The cables of a welding robot plug in at its foot. This part closes the opening there and holds the two heavy connectors. Datum: centre of the opening, x level.

- The casting has a flat face of 215 x 88 mm round an opening of 172 x 50. Its M5 threads are at (±92, ±34) and (0, ±34). A gasket lies between.
- Connectors: centred at x = ±48, with flanges 93 x 43 and 4 mm thick. Each needs a 60 x 35 mm opening and four M4 on 83 x 32.
- Behind, a cable shelf with a 30 mm wide, 3 mm thick stem is held by two M4 at (±8, 3). These points lie under the connectors' flanges, so no screw may stand out in front.
- Connectors are pushed in and pulled out by hand.
- IP54, welding shop. 300 are needed a year.

A flat part with two windows suits laser cutting, which needs no tool at 300 a year. S235 takes the M4 threads directly, so nobody has to hold nuts inside the casting. They are tapped after cutting, and the plate is painted.

Thickness is 6 mm. An M4 x 8 through the 3 mm shelf goes 5 mm into it and ends 1 mm short of the front, so the connector's flange lies flat. From the front, the same screw through a 4 mm flange gets 4 mm of thread.

The outline is 210 x 82 with 5 mm corners, inside the casting's face. Six Ø5.5 holes press the gasket, and the middle pair halves the 184 mm span between the corners. The windows leave 36 mm between them, enough for the shelf's 30 mm stem.

CAD program (build123d, mm):

```python
"""Connector plate."""

import math
from collections import namedtuple
from build123d import *

STOCK = 3  # on machined faces of castings
PITCH = {3: 0.5, 4: 0.7, 5: 0.8, 6: 1, 8: 1.25, 10: 1.5, 12: 1.75, 16: 2}
CLEAR = {3: 3.4, 4: 4.5, 5: 5.5, 6: 6.6, 8: 9, 10: 11, 12: 13.5, 16: 18}
BOX_W = 216
BOX_H = 88
SOCKET_HOLES = (83, 32)
SOCKET_CUT = (60, 35)
SOCKET_Y = 48
PANEL_T, PANEL_SCREWS = 6, (184, 68)
SHELF_POINTS = [(-8, 3), (8, 3)]
WAYS = {"+Z": ((0, 0, 1), (1, 0, 0)), "-Z": ((0, 0, -1), (1, 0, 0)), "+X": ((1, 0, 0), (0, 1, 0)),
        "-X": ((-1, 0, 0), (0, -1, 0)), "-Y": ((0, -1, 0), (1, 0, 0)), "+Y": ((0, 1, 0), (-1, 0, 0))}


def on(way, x=0, y=0, z=0, turn=0):
    """The plane through a point that looks this way."""
    normal, across = WAYS[way]
    return Plane(Plane((x, y, z), across, normal).location * Rot(0, 0, turn))


def corners(w, h=None):
    return [(u * w / 2, v * (h or w) / 2) for u, v in ((1, 1), (-1, 1), (-1, -1), (1, -1))]


def outline(points):
    """A closed face from (u, v) corners; a third number rounds that corner."""
    face = Face(Wire.make_polygon([p[:2] for p in points]))
    if face.normal_at().Z < 0:
        face = Face(Wire.make_polygon([p[:2] for p in points[::-1]]))
    for u, v, r in (p for p in points if len(p) > 2):
        face = face.fillet_2d(r, [face.vertices().sort_by_distance((u, v, 0))[0]])
    return face


def oblong(w, h, r, u=0, v=0):
    return outline([(u + a, v + b, r) for a, b in corners(w, h)])


def disc(d, u=0, v=0):
    return Pos(u, v) * Face(Wire.make_circle(d / 2))


def prism(plane, face, start, end):
    return plane.location * Solid.extrude(Pos(0, 0, start) * face, (0, 0, end - start))


def turned(plane, points):
    """The solid of a half section (radius, height[, corner radius]) about the plane's normal."""
    return plane.location * Solid.revolve(Plane.XZ.location * outline(points), 360, Axis.Z)


Skim = namedtuple("Skim", "name plane w h over", defaults=[STOCK + 1])  # a face milled right across
Seat = namedtuple("Seat", "name plane d depth cored over fit lead", defaults=[0, 0, False, 0])  # round; cored: what is open before
Pocket = namedtuple("Pocket", "name plane w h r depth over", defaults=[0])
Groove = namedtuple("Groove", "name plane points w depth count", defaults=[1])  # count: round the plane's origin
RingGroove = namedtuple("RingGroove", "name plane d w depth")  # d: its middle
Ramp = namedtuple("Ramp", "name plane points w")  # a V of 60 degrees, w wide at the plane
Drilled = namedtuple("Drilled", "name plane points d depth over kind pitch", defaults=[0, "drill", 0])


def tapped(name, plane, points, m, depth, over=0, pitch=0):
    return Drilled(name, plane, points, m, depth, over, "tap", pitch or PITCH[m])


def pilot_hole(cut):
    """Diameter and full depth of the drill that goes first."""
    if cut.kind == "tap":
        return round((cut.d - cut.pitch) * 10 + 0.01) / 10, cut.depth + 2.5 * cut.pitch
    return (round(cut.d, 1) - 0.15, cut.depth + 0.5) if cut.kind == "ream" else (cut.d, cut.depth)


def removed(cut):
    """The solids that a feature takes away."""
    if isinstance(cut, Skim):
        return [prism(cut.plane, outline(corners(cut.w, cut.h)), 0, cut.over + 2)]
    if isinstance(cut, Pocket):
        return [prism(cut.plane, oblong(cut.w, cut.h, cut.r), -cut.depth, cut.over + 1)]
    if isinstance(cut, RingGroove):
        return [turned(cut.plane, [((cut.d + side * cut.w) / 2, z) for side, z in ((-1, -cut.depth), (1, -cut.depth), (1, 1), (-1, 1))])]
    if isinstance(cut, Groove):
        (a, b), (c, d) = cut.points
        shape = Pos((a + c) / 2, (b + d) / 2) * Rot(0, 0, math.degrees(math.atan2(d - b, c - a))) * stadium(math.dist((a, b), (c, d)), cut.w)
        return [prism(cut.plane, Rot(0, 0, 360 * k / cut.count) * shape, -cut.depth, 1) for k in range(cut.count)]
    if isinstance(cut, Ramp):  # along u
        (a, v), (b, _) = cut.points
        tip = -cut.w * math.cos(math.radians(30))
        ends = [turned(on("+Z", u, v), [(0, tip), (cut.w / 2, 0), (0, 0)]) for u in (a, b)]
        return [cut.plane.location * shape for shape in (prism(on("+X", y=v), outline([(0, tip), (cut.w / 2, 0), (-cut.w / 2, 0)]), a, b), *ends)]
    r, top = cut.d / 2, cut.over + 0.5
    if isinstance(cut, Seat):
        mouth = [(r, -cut.lead), (r + cut.lead, 0), (r + cut.lead, top)] if cut.lead else [(r, top)]
        return [turned(cut.plane, [(0, -cut.depth), (r, -cut.depth), *mouth, (0, top)])]
    d, depth = pilot_hole(cut)
    point = [(0, -depth)] if cut.kind == "flat" else [(0, -depth - 0.3 * d), (d / 2, -depth)]
    step = [(d / 2, -cut.depth)] if d < cut.d else []
    shape = turned(Plane.XY, [*dict.fromkeys([*point, *step, (r, -cut.depth), (r, top), (0, top)])])
    return [cut.plane.location * Pos(*p) * shape for p in cut.points]


def stadium(centres, w):
    a, r = centres / 2, w / 2
    return Face(Wire([Edge.make_line((-a, -r), (a, -r)), Edge.make_three_point_arc((a, -r), (a + r, 0), (a, r)),
                      Edge.make_line((a, r), (-a, r)), Edge.make_three_point_arc((-a, r), (-a - r, 0), (-a, -r))]))


def cut_away(*solids):
    add(list(solids), mode=Mode.SUBTRACT)


def machine(cuts):
    for cut in cuts:
        cut_away(*removed(cut))


def plate_of(face, t, cuts=()):
    with BuildPart() as piece:
        extrude(face, t, dir=(0, 0, 1))
        machine(cuts)
    return piece.part


def pierced(face, *holes):
    """A flat blank with round holes (diameter, points) or windows."""
    for hole in holes:
        face = face.cut(*([hole] if isinstance(hole, Face) else [disc(hole[0], *p) for p in hole[1]])).faces()[0]
    return face


PANEL_POINTS = corners(*PANEL_SCREWS) + [(0, PANEL_SCREWS[1] / 2), (0, -PANEL_SCREWS[1] / 2)]
Flat = namedtuple("Flat", "blank t cuts", defaults=[()])
SOCKET_POINTS = [(u + side * SOCKET_Y, v) for side in (-1, 1) for u, v in corners(*SOCKET_HOLES)]
PANEL = oblong(BOX_W - 6, BOX_H - 6, 5)
CONNECTOR_PLATE = Flat(pierced(PANEL, (CLEAR[5], PANEL_POINTS), *(oblong(*SOCKET_CUT, 2, side * SOCKET_Y) for side in (-1, 1))), PANEL_T,
                       [tapped("socket and shelf threads", on("+Z", z=PANEL_T), SOCKET_POINTS + SHELF_POINTS, 4, PANEL_T + 2)])

result = plate_of(*CONNECTOR_PLATE)
```
